- Yearly need: 3. It joins a robot arm's square plinth to a sliding table, so that the arm can be taken off and put back in the same place.
- Datum: middle of the underside, z up.
- Below: a flat table, 140 x 120, with M5 threads at (±60, ±52) and two 4 mm pins at (±60, 0) that stand 6 proud.
- Above: a plinth 45 square. Its four M5 screws come from above at (±12, ±12) and reach 10 mm in. Two 4 x 12 pins at (±17, 0) locate it, half in each piece.
- The arm tips the plinth with up to 35 Nm in any direction.
- Hands brush the upper edges; dust and dew settle on it.

The plinth's screws sit close together, so tipping pulls hard on them. About the plinth's edge, 35 Nm puts roughly 460 N on each of the two far M5 screws. Threads tapped through 12 mm of 6061 hold that easily, and take the full 10 mm of screw.

The plate covers the whole table, 140 x 120. Its own screws sit in counterbores 10 across and 6 deep, which hide the 5 mm heads and leave 6 mm beneath them. The upper pin holes are reamed tight and keep their pins. The lower ones have 0.02 of play, so the plate lifts off the table's pins.

It is milled, and its two long upper edges are bevelled 2.5 for the hands. That leaves only 0.5 mm of flat beside each counterbore, so a larger bevel would cut into them. Tumbling breaks the other edges before anodising. The pin holes are plugged for the anodising: a coat of 10 µm would narrow them by about 0.01, which is half of the lower ones' play.

CAD program (CadQuery, mm):

```python
"""Adapter."""

import cadquery as cq

PIN = (4, 12)
TABLE_PINS = (-60, 60)
PLINTH_PINS = (-17, 17)
CARRIAGE = (140, 120, 15)
ADAPTER_T = 12
ADAPTER_FIX, ADAPTER_BEVEL = (120, 104), 2.5
PLINTH_FIX = 24
CLEAR = {2: 2.4, 2.5: 2.9, 3: 3.4, 4: 4.5, 5: 5.5, 6: 6.6, 8: 9}
PRESS = 0.02
SLIP_FIT = 0.02  # play of the lower pin holes
ADAPTER_SPOT = 6


def pin_holes(points, up, play):
    """Reamed holes for one half of a locating pin each."""
    d, depth = PIN[0] + play, PIN[1] / 2 + 1
    tool = (
        cq.Workplane("XZ")
        .polyline([(0, 0), (d / 2, 0), (d / 2, depth), (0, depth + 0.3 * d)])
        .close()
        .revolve(360, (0, 0, 0), (0, 1, 0))
    )
    if not up:
        tool = tool.rotate((0, 0, 0), (1, 0, 0), 180)
    return [tool.translate(p) for p in points]


length, width = CARRIAGE[:2]
t = ADAPTER_T
bevel = ADAPTER_BEVEL

bevelled = (
    cq.Workplane("YZ")
    .polyline([
        (-width / 2, 0),
        (width / 2, 0),
        (width / 2, t - bevel),
        (width / 2 - bevel, t),
        (-width / 2 + bevel, t),
        (-width / 2, t - bevel),
    ])
    .close()
    .extrude(length / 2, both=True)
)

part = (
    cq.Workplane("XY")
    .box(length, width, t, centered=(True, True, False))
    .edges("|Z")
    .fillet(2)
    .intersect(bevelled)
    .faces(">Z")
    .workplane(origin=(0, 0, t))
    .rarray(*ADAPTER_FIX, 2, 2)
    .cboreHole(CLEAR[5], 10, ADAPTER_SPOT)
    .faces(">Z")
    .workplane(origin=(0, 0, t))
    .rarray(PLINTH_FIX, PLINTH_FIX, 2, 2)
    .hole(5)
)

ADAPTER_PINS = pin_holes([(x, 0, t) for x in PLINTH_PINS], False, -PRESS)
ADAPTER_PIN_HOLES = ADAPTER_PINS + pin_holes([(x, 0, 0) for x in TABLE_PINS], True, SLIP_FIT)
for hole in ADAPTER_PIN_HOLES:
    part = part.cut(hole)

result = part
```
